Four brackets on a small robot's battery box carry a light balsa frame. The builders want a choice of bolt positions along each.

Datum: the bolt hole in the box's wall, x outboard, y toward the robot's centre plane, zero at the bracket's seat.
- Wall: 1.5 mm ABS with a 4.2 mm hole. A live battery rivet lies flush in its outer face at x -11, 2.5 mm below the hole, so a 0.5 mm PET insulator goes between wall and bracket.
- The frame's main fixing is an M4 bolt at x 48.7, on a face stepped 5 mm in y from the seat.
- The wall ends at x 7; a turning wheel's face is at x 55.
- A rail's top edge is 5.5 mm below the hole.
- The frame weighs 1 N on all four.
- Before the frame ties their ends together, brackets get knocked. One should bend below 10 N sideways at its tip, so that the wall doesn't tear.

40 a year.

The weight is trivial: 0.25 N on each bracket. The real demand is the opposite one, that the bracket gives way before the ABS does.

A strip of DC01 steel, 10 × 1 mm, does this. With 4.2 mm holes, 5.8 mm of width is left, with a section modulus of 0.97 mm³. At 6 N on the tip, the third hole sees 6 × 43.7 / 0.97 = 270 MPa and the strip bends. It can be bent back by hand.

There are seven holes at 10 mm pitch. The second one takes the wall bolt, and the frame has the choice of the fourth, at x 20, and the seventh, at x 48.7. The first lies over the wall, and at the third, at x 10, a 7 mm head or nut would foul the wall's end by 0.5 mm. The 5 mm step is a joggle at 30°, with its two bends through the fifth and sixth holes, where there is least metal to bend. Those two holes are pulled out of round and seat no bolt flat.

The rounded tip ends at x 53.7, only 1.3 mm from the wheel, which must therefore run true. The strip is laser-cut, bent on the brake and nickel-plated against rust.

The model, in CadQuery:

```python
"""End strip. One of the four brackets that take the upper frame. Until that ties their ends, 6 N sideways bends one, which spares the holder's wall.

The origin is the first hole, on the face away from the wall. x runs outboard, with the wall bolt at x = 10; z runs toward the robot's centre plane, with the seat at z = 1."""

from math import cos, radians, sin, tan
import cadquery as cq
from cadquery.selectors import NearestToPointSelector

STRIP_W, STRIP_T, STRIP_R, PITCH, STRIP_HOLE = 10, 1, 0.5, 10, 4.2
END_STRIP = dict(holes=7, flat=40, offset=5, angle=30)  # flat: from the first hole to the joggle


def knees_passed(s, flat, offset, angle, **_):
    """How much of each of a joggle's two bends lies before s: 0, 1, or a half for a hole on the bend."""
    return [0.5 if abs(s - knee) < STRIP_R else float(s > knee) for knee in (flat, flat + offset / sin(radians(angle)))]


def on_strip(s, holes, flat, offset, angle):
    """(x, z, slope) of a joggled strip's middle plane, s along it from the first hole."""
    climbed = min(max(s - flat, 0), offset / sin(radians(angle)))
    up, down = knees_passed(s, flat, offset, angle)
    return s - climbed * (1 - cos(radians(angle))), STRIP_T / 2 + climbed * sin(radians(angle)), angle * (up - down)


def joggled_strip(holes, flat, offset, angle):
    sizes = (holes, flat, offset, angle)
    start = -STRIP_W / 2
    end = on_strip((holes - 1) * PITCH + STRIP_W / 2, *sizes)[0]
    knee = flat + offset / tan(radians(angle))
    miter = STRIP_T / 2 * tan(radians(angle / 2))

    # The profile runs past both ends, which the slot then rounds
    below = [(start - STRIP_T, 0), (flat + miter, 0), (knee + miter, offset), (end + STRIP_T, offset)]
    above = [
        (start - STRIP_T, STRIP_T),
        (flat - miter, STRIP_T),
        (knee - miter, offset + STRIP_T),
        (end + STRIP_T, offset + STRIP_T),
    ]

    def corners(*points):
        first, second = [NearestToPointSelector((x, 0, z)) for x, z in points]
        return first + second

    strip = (
        cq.Workplane("XZ")
        .polyline(below + above[::-1])
        .close()
        .extrude(STRIP_W / 2, both=True)
        .edges(corners(above[1], below[2]))
        .fillet(STRIP_R)
        .edges(corners(below[1], above[2]))
        .fillet(STRIP_R + STRIP_T)
    )
    outline = (
        cq.Workplane("XY")
        .center((start + end) / 2, 0)
        .slot2D(end - start, STRIP_W)
        .extrude(offset + STRIP_T)
    )
    strip = strip.intersect(outline)

    for k in range(holes):
        x, z, slope = on_strip(k * PITCH, *sizes)
        strip = strip.cut(
            cq.Workplane("XY", origin=(x, 0, z))
            .transformed(rotate=(0, -slope, 0))
            .circle(STRIP_HOLE / 2)
            .extrude(2 * STRIP_T, both=True)
        )
    return strip


result = joggled_strip(**END_STRIP)
```
